The hard shell of a self-rolling cat ball needs a tread that grips smooth floors, doesn't mark them and wipes clean. It must also close the charging port and work the button.

Datum: ball centre, z along the axle. The shell is a sphere of radius 25.3 mm, stepped at |z| = 19.6 to round caps 27 mm across that stay bare. A fixed ring of radius 29.3 runs round the ball, and hair must pass between them. In the +z half are three outward-opening grooves, 3.8 mm wide, at radius 19.8 and at 60, 180 and 300°; screw heads fill them up to z = 3.7. The port window, 13 x 7.2 mm, faces +y at z = 11.2. Facing −y at the same height is a round well in the shell, 8.2 mm across, that holds a plunger with a 4 mm head, whose top is at y = −21.4 and moves in 1 mm.

The drive stalls at 29 mN m and must not turn the tread on the shell. An owner opens the port with a fingernail. Yearly need: 200,000.

Grip, a clean wipe and a flap that bends many times all point to silicone. One compression moulding does every job. A loose mandrel forms the inside, and the piece is stretched off it.

The tread is 1.9 mm thick, 54.4 mm across, and leaves 2.1 mm to the ring. Its 48 flutes are 0.65 mm deep and fade out toward the poles. The 27 mm openings stretch 1.9 times to pass the 50.6 mm shell, then close behind its steps. Lugs 3.6 mm wide and 1.2 mm deep sit in the grooves and take the drive's torque.

The flap is cut free by a 0.6 mm slit on three sides. The slit ends in 1.3 mm round holes, so that it doesn't tear on. A plug on the flap is 0.25 mm oversize at each side and grips the window. A scoop before its edge lets a nail in.

Round the 5 mm button a moat thins the wall to 0.7 mm, so it gives easily. A stub behind the button reaches the plunger.

CAD program (build123d, mm):

```python
"""Skin."""

import math
from build123d import *

CORE_DRAFT = 0.6  # degrees, on ribs, bosses and bores
PLAY = 0.2  # between moulded pieces that run
BALL_D = 54.4
BALL_R = BALL_D / 2
SKIN_HALF = 21.8  # from the equator to the flat rim
SKIN_OPENING_R = 13.5
FLUTES = 48
FLUTE_DEPTH = 0.65
FLUTE_R = 2.5
FLUTE_END = 38  # the latitude at which a flute runs out
LUG_DEPTH = 1.2
FLAP_W, FLAP_EDGE_Z, FLAP_ROOT_Z, FLAP_SLIT = 15, 5.8, 18, 0.6
FLAP_INNER_Y = 14
TEAR_STOP_D = 1.3
FLAP_GRIP = 0.25  # the flap's plug is squeezed so much at each side of the window
SCOOP_W, SCOOP_L, SCOOP_SLOPE = 8, 2.6, 35  # a dish for a fingernail, before the flap's edge
LIP_W, LIP_L, LIP_GAP = 9, 1.2, 0.9  # there the flap's edge stands off the shell
BUTTON_D, BUTTON_MOAT, MEMBRANE = 5, 2, 0.7
SHELL_R = 25.3
SHOULDER_Z = 19.6  # the step that the skin's rim sits in
SCREW_HEAD_H = 1.4
SCREW_CIRCLE_R, SCREW_ANGLES = 19.8, (60, 180, 300)
GROOVE_W = 3.8
GROOVE_FLOOR_Z = 2.3
WINDOW_W, WINDOW_H, WINDOW_CORNER_D = 13, 7.2, 4  # passes a USB-C plug body of 12.35 x 6.5
BOARD_Z = 8.6
BOARD_T = 1
BOARD_TOP = BOARD_Z + BOARD_T
BOARD_PORT_Y = 19
PORT_Z = BOARD_TOP + 1.6  # the middle of receptacle, switch and plugs
SWITCH_TRAVEL = 0.2
GUIDE_FLOOR_Y = -19.4
PLUNGER_HEAD_D = 4
PLUNGER_HEAD_H = 1
PLUNGER_GAP, OVERTRAVEL = 0.2, 0.6  # the stem, of 80 Shore A, takes up what is left of the stroke when the switch has closed
PLUNGER_STROKE = PLUNGER_GAP + SWITCH_TRAVEL + OVERTRAVEL
PLUNGER_TOP_Y = GUIDE_FLOOR_Y - PLUNGER_STROKE - PLUNGER_HEAD_H


def polar(radius, angle):
    return radius * math.cos(math.radians(angle)), radius * math.sin(math.radians(angle))


def leg(hypotenuse, other):
    return math.sqrt(hypotenuse**2 - other**2)


CROSSWISE = Location((0, 0, PORT_Z), (-90, 0, 0))  # z along the ball's y, through port and button


def turned(*points):
    """A solid of revolution about z through (radius, z) points."""
    with BuildPart() as solid:
        with BuildSketch(Plane.XZ):
            with BuildLine():
                Polyline(*points, close=True)
            make_face()
        revolve(axis=Axis.Z)
    return solid.part


def post(d, tip, root, draft=CORE_DRAFT):
    """A boss or a core pin on the z axis, d across at its tip."""
    return turned((0, tip), (d / 2, tip), (d / 2 + abs(root - tip) * math.tan(math.radians(draft)), root), (0, root))


def drafted(outline, root, tip, draft=CORE_DRAFT):
    """An outline at z = root, drawn out to z = tip with draft."""
    with BuildPart() as solid:
        with BuildSketch():
            add(outline)
        extrude(amount=abs(tip - root), taper=draft)
        if tip < root:
            mirror(about=Plane.XY, mode=Mode.REPLACE)
    return solid.part.moved(Location((0, 0, root)))


def pad(w, h, radius=0.0, at=(0, 0)):
    with BuildSketch() as outline:
        with Locations(at):
            RectangleRounded(w, h, radius) if radius else Rectangle(w, h)
    return outline.sketch


def globe(radius):
    with BuildPart() as solid:
        Sphere(radius, rotation=(0, 0, 15))
    return solid.part


def grown(size, depth, draft=CORE_DRAFT):
    """The width at the root of what is size wide at its tip."""
    return size + 2 * depth * math.tan(math.radians(draft))


def channels(width, floor):
    """At each shell screw, a round-ended channel that opens outward and rises from z = floor."""
    w, reach = grown(width, SHELL_R - floor), 12
    with BuildSketch() as outline:
        with Locations((SCREW_CIRCLE_R + reach / 2, 0)):
            SlotCenterToCenter(reach, w)
    return [drafted(outline.sketch, SHELL_R, floor).rotate(Axis.Z, angle) for angle in SCREW_ANGLES]


def port_window(inset=0.0, reach=BALL_R + 1):
    depth = reach - BOARD_PORT_Y + 3
    outline = pad(grown(WINDOW_W - 2 * inset, depth), grown(WINDOW_H - 2 * inset, depth), grown(WINDOW_CORNER_D - 2 * inset, depth) / 2)
    return drafted(outline, reach, reach - depth).moved(CROSSWISE)


def skin_room():
    """The inside of the skin: the shell with its shoulders, and the two openings."""
    flank = leg(SHELL_R, SHOULDER_Z)
    with BuildPart() as room:
        with BuildSketch(Plane.XZ):
            with BuildLine():
                ThreePointArc((flank, -SHOULDER_Z), (SHELL_R, 0), (flank, SHOULDER_Z))
                for side in (-1, 1):
                    Polyline(*[(r, side * z) for r, z in ((flank, SHOULDER_Z), (SKIN_OPENING_R, SHOULDER_Z), (SKIN_OPENING_R, SKIN_HALF - 0.4), (SKIN_OPENING_R + 0.4, SKIN_HALF), (0, SKIN_HALF))])
                Line((0, -SKIN_HALF), (0, SKIN_HALF))
            make_face()
        revolve(axis=Axis.Z)
    return room.part.rotate(Axis.Z, 15)


def flute():
    """One flute's cutter: its arc is flatter than the ball, so that it runs out toward the poles."""
    end_r, end_z = polar(BALL_R, FLUTE_END)
    sag = BALL_R - FLUTE_DEPTH - end_r
    arc = (end_z**2 + sag**2) / (2 * sag)
    spine = Axis((BALL_R - FLUTE_DEPTH - arc, 0, 0), (0, 1, 0))
    with BuildPart() as cutter:
        with BuildSketch():
            with Locations((BALL_R - FLUTE_DEPTH + FLUTE_R, 0)):
                Circle(FLUTE_R)
        revolve(axis=spine, revolution_arc=2 * FLUTE_END)
    return cutter.part.rotate(spine, -FLUTE_END)


def flap_slit():
    with BuildPart() as slit:
        with BuildSketch(Plane.XZ.offset(-FLAP_INNER_Y)):
            with Locations((0, FLAP_EDGE_Z + 10)):
                RectangleRounded(FLAP_W + 2 * FLAP_SLIT, 20 + 2 * FLAP_SLIT, 3 + FLAP_SLIT)
                RectangleRounded(FLAP_W, 20, 3, mode=Mode.SUBTRACT)
            Rectangle(2 * FLAP_W, 2 * FLAP_ROOT_Z, mode=Mode.INTERSECT)
            with Locations(*[(side * (FLAP_W + FLAP_SLIT) / 2, FLAP_ROOT_Z) for side in (-1, 1)]):
                Circle(TEAR_STOP_D / 2)
        extrude(amount=-BALL_R)
    return slit.part


def nail_scoop():
    """A dish that runs down to the shell before the flap's edge."""
    floor = leg(SHELL_R, FLAP_EDGE_Z) - 0.5
    with BuildPart() as scoop:
        with BuildSketch(Plane.XZ.offset(-floor)):
            with Locations((0, FLAP_EDGE_Z)):
                RectangleRounded(SCOOP_W, 2 * SCOOP_L, SCOOP_L - 0.5)
        extrude(amount=floor - BALL_R - 0.5, taper=-SCOOP_SLOPE)
        split(bisect_by=Plane.XY.offset(FLAP_EDGE_Z - FLAP_SLIT / 2), keep=Keep.BOTTOM)
    return scoop.part


def flap_lip(length, radius):
    """The middle of the flap's edge, so far up the flap and out to that radius."""
    with BuildPart() as lip:
        with Locations((0, FLAP_INNER_Y, FLAP_EDGE_Z - FLAP_SLIT / 2)):
            Box(LIP_W, BALL_R, length + FLAP_SLIT / 2, align=(Align.CENTER, Align.MIN, Align.MIN))
        add(globe(radius), mode=Mode.INTERSECT)
    return lip.part


def lip_rebate():
    return flap_lip(LIP_L, SHELL_R + LIP_GAP)


button = Rotation(90 - math.degrees(math.asin(PORT_Z / SHELL_R)), 0, 0)
moat_r, moat_floor = BUTTON_D / 2 + BUTTON_MOAT, SHELL_R + MEMBRANE
with BuildPart() as lugs:
    add([*channels(GROOVE_W - PLAY, GROOVE_FLOOR_Z + SCREW_HEAD_H + 1), port_window(-FLAP_GRIP)])
    add(globe(SHELL_R - LUG_DEPTH), mode=Mode.SUBTRACT)
    add(post(PLUNGER_HEAD_D + PLAY, PLUNGER_TOP_Y, -BALL_R).moved(CROSSWISE))
    add(globe(SHELL_R + 0.4), mode=Mode.INTERSECT)
with BuildPart() as moat:
    add(turned((0, 20), (moat_r - 0.4, 20), (moat_r + 0.2, BALL_R + 1), (0, BALL_R + 1)))
    add(globe(moat_floor), mode=Mode.SUBTRACT)
with BuildPart() as pip:
    add(post(BUTTON_D, BALL_R, SHELL_R + 0.3, 8))
    add(globe(BALL_R - 0.1), mode=Mode.INTERSECT)
with BuildPart() as skin:
    add(globe(BALL_R))
    Box(BALL_D + 1, BALL_D + 1, 2 * SKIN_HALF, mode=Mode.INTERSECT)
    fillet(skin.faces().filter_by(GeomType.PLANE).edges(), 1)
    with PolarLocations(0, FLUTES, 180 / FLUTES):
        add(flute(), mode=Mode.SUBTRACT)
    add(flap_lip(2 * LIP_L, BALL_R - 0.1))  # the flutes stop short of the lip
    add([skin_room(), lip_rebate()], mode=Mode.SUBTRACT)
    add(moat.part.moved(button), mode=Mode.SUBTRACT)
    add([pip.part.moved(button), lugs.part])
    add([flap_slit(), nail_scoop()], mode=Mode.SUBTRACT)

result = skin.part
```
